Through this opening a fitter reaches the cables where they bend inside a robot's wrist.

- The housing is cast aluminium with a round milled flat, 102 mm across. Round the wrist's nose the casting ends sooner, 49 mm from the centre. Datum: that flat and its centre.
- In the middle is a bore of 68 mm, finely machined for 22 mm, with a bevelled mouth. From 6 mm down, the slot that lets the cables in breaks its wall on one side.
- Three M3 threads lie on an 85 mm circle. Two are 7 mm deep; the third lies over the cables' slot and opens into it after 6 mm.
- The wrist swings close past the arm, so nothing may stand more than 15 mm out from the flat.
- Paint mist outside and dry cables inside. The wrist is wiped down daily, and the cover comes off for service.
- 300 are needed each year.

The seal must survive repeated opening, so it is an O-ring in the bore and doesn't depend on how hard three small screws are pulled. A spigot 67.9 mm across and 6 mm long enters the bore. Its groove squeezes a 2 mm cord by a fifth.

The piece is round, so it is turned from 6061 bar, then notched and drilled on the mill and painted. The spigot is masked, as its 0.03 mm of room all round is less than a coat of paint. The disc is 92 mm across and 5 mm thick, which leaves 3 mm of the flat showing round the nose and 5 mm toward the forearm. Its outer edge is bevelled by 1 mm.

The screws sit in three notches, 6.5 mm wide, that run out through the rim. They leave 2 mm of metal under each head, and the 3 mm heads end level with the cover's face. Nothing catches a cloth or a passing cable, and paint can drain from the notches.

The screws are M3 x 8 and reach 6 mm into the housing. A longer one would stand in the slot beside the cables. The hole over the slot leads past the O-ring, so its screw is sealed with thread locker, fresh each time the cover goes back on.

The part in FreeCAD (millimetres):

```python
"""Wrist cover."""

import math
import FreeCAD as App
import Part
from FreeCAD import Vector

LEAD_IN = 0.8
PLAY = 0.03  # off the spigot's radius
CLEARANCE = {3: 3.4, 4: 4.5, 5: 5.5, 6: 6.6, 8: 9, 10: 11, 12: 13.5}
CORD = 2
CAP_R = 46
CAP_T = 5
CAP_BORE = 68
CAP_SPIGOT = 6
CAP_SCREW_R = 42.5


def polar(r, angle):
    return r * math.cos(math.radians(angle)), r * math.sin(math.radians(angle))


def circle_of(n, pcd, start=0):
    return [polar(pcd / 2, start + 360 * k / n) for k in range(n)]


def blank(outside):
    """A turned piece from its outside, listed with z rising."""
    corners = [*outside, (0, outside[-1][1]), (0, outside[0][1])]
    points = [Vector(r, 0, z) for r, z in corners]
    face = Part.Face(Part.makePolygon(points + points[:1]))
    return face.revolve(Vector(0, 0, 0), Vector(0, 0, 1), 360)


CAP_GROOVE_Z, CAP_GRIP, CAP_NOTCH = -CAP_SPIGOT / 2, 2, 6.5
CAP_HOLES = circle_of(3, 2 * CAP_SCREW_R)


def groove(r, z, cord):
    """Corners of an O-ring's groove in a spigot, with z rising; it squeezes the cord by a fifth."""
    floor, half = r - 0.8 * cord, 0.65 * cord
    return [(r, z - half), (floor, z - half), (floor, z + half), (r, z + half)]


def wrist_cover_profile():
    spigot = (CAP_BORE - 2 * PLAY) / 2
    return [(spigot - LEAD_IN, -CAP_SPIGOT), (spigot, LEAD_IN - CAP_SPIGOT), *groove(spigot, CAP_GROOVE_Z, CORD), (spigot, 0), (CAP_R, 0), (CAP_R, CAP_T - 1), (CAP_R - 1, CAP_T)]


def notch():
    """A screw's notch on +x, round at its inner end and open at the rim."""
    r, end = CAP_NOTCH / 2, CAP_SCREW_R + CAP_NOTCH
    a = Vector(CAP_SCREW_R, -r, CAP_GRIP)
    b = Vector(end, -r, CAP_GRIP)
    c = Vector(end, r, CAP_GRIP)
    d = Vector(CAP_SCREW_R, r, CAP_GRIP)
    wire = Part.Wire([
        Part.LineSegment(a, b).toShape(),
        Part.LineSegment(b, c).toShape(),
        Part.LineSegment(c, d).toShape(),
        Part.Arc(d, Vector(CAP_SCREW_R - r, 0, CAP_GRIP), a).toShape(),
    ])
    return Part.Face(wire).extrude(Vector(0, 0, CAP_T))


cover = blank(wrist_cover_profile())
for k in range(len(CAP_HOLES)):
    cover = cover.cut(notch().rotated(Vector(0, 0, 0), Vector(0, 0, 1), 360 * k / len(CAP_HOLES)))
for x, y in CAP_HOLES:
    cover = cover.cut(Part.makeCylinder(CLEARANCE[3] / 2, CAP_T + 2, Vector(x, y, -1)))

result = cover.removeSplitter()
Part.show(result)
```
